This part covers the 60 × 400 mm brush of a floor scrubbing robot, joins the two end plates that carry it, wets it with 200 mL/min, and holds a 403 mm long debris drawer behind it that slides out to the left on the top and bottom edges of its 1.7 mm back wall. Measured from the brush's axis, which runs 30 mm above the floor and may sink 8 mm, the end plates stand 406 mm apart with M5 screws 42 mm up, at 32 mm behind and 10 mm ahead; a carriage 48 mm up takes M4 screws at x ±90, 32 mm behind, and x ±50, 10 mm ahead; and an M6 water fitting enters the right end 42 mm up and 31 mm ahead. Castors sweep to 40 mm ahead and a squeegee stands 51 mm behind, a jammed brush drags with 100 N, and 1,000 are needed a year.

Cover, drawer grooves, screw rails and water pipe all run the full length, so one extruded section in 6063-T6 can hold them. It is sawn to 406 mm, drilled and anodised against detergent.

The section is 85 mm deep, with a 2.5 mm roof and front wall and a 1.6 mm back wall. Two 10 mm wide rails under the roof take the M5 threads in their ends and the carriage screws across. Lips at the top and bottom of the back wall form the drawer's grooves.

The water channel lies in the front corner, and its ends are tapped M6: the right for the fitting, the left for a plug. Eight 1 mm nozzles at 50 mm pitch total 6.3 mm² against the channel's 16 mm², so the flow stays even. They drip into the 3.5 mm gap between bristles and front wall.

The lower edge stands 10 mm above the floor, so it still clears when the brush sinks 8 mm.

CAD program (build123d, mm):

```python
"""Roller hood. x to the right, y forward, z up from the floor; the brush's axis lies at y = 116, z = 30."""

from math import cos, radians, sin, tan
from build123d import *

SIDES = (1, -1)  # right, left
X = Vector(1, 0, 0)
Z = Vector(0, 0, 1)
FAR = 900  # beyond everything, for cuts that run right through
CLEAR = {3: 3.4, 4: 4.5, 5: 5.5, 6: 6.6}  # clearance holes
HOOD_THREADS = (12, 11)
CARRIAGE_Z0 = 78
HOOD_X, HOOD_Y0, HOOD_Y1, HOOD_Z0, HOOD_WALL, HOOD_BACK = 203, 67, 152, 10, 2.5, 1.6
PORTS, PORT_Z, RAIL_Z, RAIL_W, SPRAY_Y, NOZZLES, NOZZLE_PITCH = (84, 126), 72, 66.5, 10, 147, 8, 50
TRAY_WALL = 1.7
TRAY_PLAY = 0.3
TRAY_Z0 = 14.5
TRAY_Y0 = HOOD_Y0 + HOOD_BACK + TRAY_PLAY


def polar(r, angle):
    return r * cos(radians(angle)), r * sin(radians(angle))


def both(*points):
    return [(s * x, *rest) for s in SIDES for x, *rest in points]


HOOD_SCREWS = both((90, PORTS[0]), (50, PORTS[1]))


def cut(*tools):
    add(list(tools), mode=Mode.SUBTRACT)


def outline(*corners):
    """A face in XY through corners (x, y) or (x, y, radius)."""
    face = Face(Wire.make_polygon([c[:2] for c in corners]))
    face = face if face.normal_at().Z > 0 else Face(Wire.make_polygon([c[:2] for c in corners[::-1]]))
    for x, y, radius in (c for c in corners if len(c) > 2):
        face = face.fillet_2d(radius, [face.vertices().sort_by_distance((x, y, 0))[0]])
    return face


def pin(d, z0, z1, x=0, y=0, draft=0, on=Plane.XY):
    """A round boss or hole from z0 to z1 over a plane."""
    foot, length = Plane((x, y, z0), X, Z if z1 > z0 else -Z), abs(z1 - z0)
    return on * (Solid.make_cone(d / 2, d / 2 - length * tan(radians(draft)), length, foot) if draft else Solid.make_cylinder(d / 2, length, foot))


def pins(d, z0, z1, points, draft=0, on=Plane.XY):
    return [pin(d, z0, z1, x, y, draft, on) for x, y in points]


def drill(d, points, z0=-FAR, z1=FAR, on=Plane.XY):
    cut(*pins(d, z0, z1, points, on=on))


SIDE = Plane.YZ


def hood_section():
    """Corners (y, z) of the extruded hood and of its water channel. The tray slides in two grooves on its back wall."""
    roof, back, front, groove = CARRIAGE_Z0 - HOOD_WALL, HOOD_Y0 + HOOD_BACK, HOOD_Y1 - HOOD_WALL, TRAY_Y0 + TRAY_WALL + TRAY_PLAY + 0.5
    lip, foot = TRAY_Z0 - TRAY_PLAY, HOOD_Z0 + HOOD_BACK
    grooves = [(groove + HOOD_BACK, HOOD_Z0), (groove + HOOD_BACK, lip), (groove, lip), (groove, foot), (back, foot), (back, roof), (groove, roof), (groove, roof - 4),
               (groove + HOOD_BACK, roof - 4), (groove + HOOD_BACK, roof)]
    rails = [(y + s * RAIL_W / 2, z) for y in PORTS for s, z in ((-1, roof), (-1, RAIL_Z), (1, RAIL_Z), (1, roof))]
    spray = [(SPRAY_Y - RAIL_W / 2, roof), (SPRAY_Y - RAIL_W / 2, RAIL_Z), (front, RAIL_Z)]
    corners = [(HOOD_Y0, HOOD_Z0), *grooves, *rails, *spray, (front, HOOD_Z0 + 6), (HOOD_Y1, HOOD_Z0 + 6), (HOOD_Y1, CARRIAGE_Z0), (HOOD_Y0, CARRIAGE_Z0)]
    return corners, [(SPRAY_Y + y, PORT_Z + z) for y, z in (polar(2.4, 22.5 + 45 * k) for k in range(8))]


def nozzles():
    return [((k - (NOZZLES - 1) / 2) * NOZZLE_PITCH, SPRAY_Y) for k in range(NOZZLES)]


corners, channel = hood_section()
with BuildPart() as hood:
    with BuildSketch(SIDE):
        add(outline(*corners))
        add(outline(*channel), mode=Mode.SUBTRACT)
    extrude(amount=HOOD_X, both=True)
    for s in SIDES:
        drill(5, [(y, PORT_Z) for y in PORTS], s * (HOOD_X - HOOD_THREADS[0]), s * HOOD_X, SIDE)
        drill(6, [(SPRAY_Y, PORT_Z)], s * (HOOD_X - HOOD_THREADS[1]), s * HOOD_X, SIDE)
    drill(CLEAR[4], HOOD_SCREWS, RAIL_Z)
    drill(1, nozzles(), RAIL_Z, PORT_Z)

result = hood.part
```
